Two long roller chains in a shuttle stretch with wear, and we need a sliding shoe to take up the slack. One pattern should serve all four places.

Each shoe bolts to an upright steel sheet by two M6 screws, 47 apart on a level line; take that line as height zero. The chain passes through the sheet midway between the screws, within 3.5 mm.

- At two places the shoe lifts an 08B-1 chain's upper run, whose underside is at 8.5 when new.
- At the other two it presses down a 10B-1 chain's upper run, whose top is at 62.5 and 52.5 when new.
- All must move the run by 50 in service.
- The lower run of the same chain passes the shoe below, at -26 or lower, and must stay free.

The chains are up to 19.6 wide, are greased, and run at up to 0.8 m/s. They press with up to 250 N. 800 a year.

One shape can push up or down if the chain may run over it or under it. So the shoe is a bridge: a 12 mm bar on two legs, with a 30 mm gap between them through which the lower run passes. The widest chain, 3.5 mm off the middle, would still clear a leg by 1.7.

Acetal slides well on greased steel and is soft enough to spare the chain. At 800 a year I mill it from 20 mm plate in two set-ups.

The range sets the height. Slots 6.6 wide let the screws sit anywhere from 8 to 75 below the top. The top face can therefore stand from 8 to 75 above the screws, which covers both chains, new and worn. The shoe is 84 high and 64 wide.

The edges of both faces have 1.5 mm chamfers, so the links run on without catching. The gap's inner corners are rounded to 5.

CAD program (build123d, mm):

```python
"""Chain shoe."""

import functools
from build123d import *

CHAIN_WAY = 30
SHOE_W, SHOE_H, SHOE_T, SHOE_BAR, SHOE_R, SHOE_LEAD = 64, 84, 20, 12, 5, 1.5
SHOE_SLOT_X = 23.5
SHOE_SLOT_DROPS = (8, 75)
CLEAR = {3: 3.4, 4: 4.5, 5: 5.5, 6: 6.6, 8: 9, 10: 11, 12: 13.5}


def shoe_outline():
    with BuildSketch() as outline:
        Rectangle(SHOE_W, SHOE_H, align=(Align.CENTER, Align.MAX))
        with Locations((0, -SHOE_BAR)):
            RectangleRounded(CHAIN_WAY, SHOE_H, SHOE_R, align=(Align.CENTER, Align.MAX), mode=Mode.SUBTRACT)
    return outline.sketch


@functools.cache
def make_chain_shoe():
    """Its back lies at z = 0 and its top at y = 0; a chain runs over the bar or under it."""
    with BuildPart() as shoe:
        extrude(shoe_outline(), amount=SHOE_T)
        chamfer(shoe.edges().filter_by(Plane.XY), SHOE_LEAD)
        with BuildSketch():
            with Locations([(s * SHOE_SLOT_X, -sum(SHOE_SLOT_DROPS) / 2) for s in (-1, 1)]):
                SlotCenterToCenter(SHOE_SLOT_DROPS[1] - SHOE_SLOT_DROPS[0], CLEAR[6], rotation=90)
        extrude(amount=SHOE_T, mode=Mode.SUBTRACT)
    return shoe.part


result = make_chain_shoe()
```
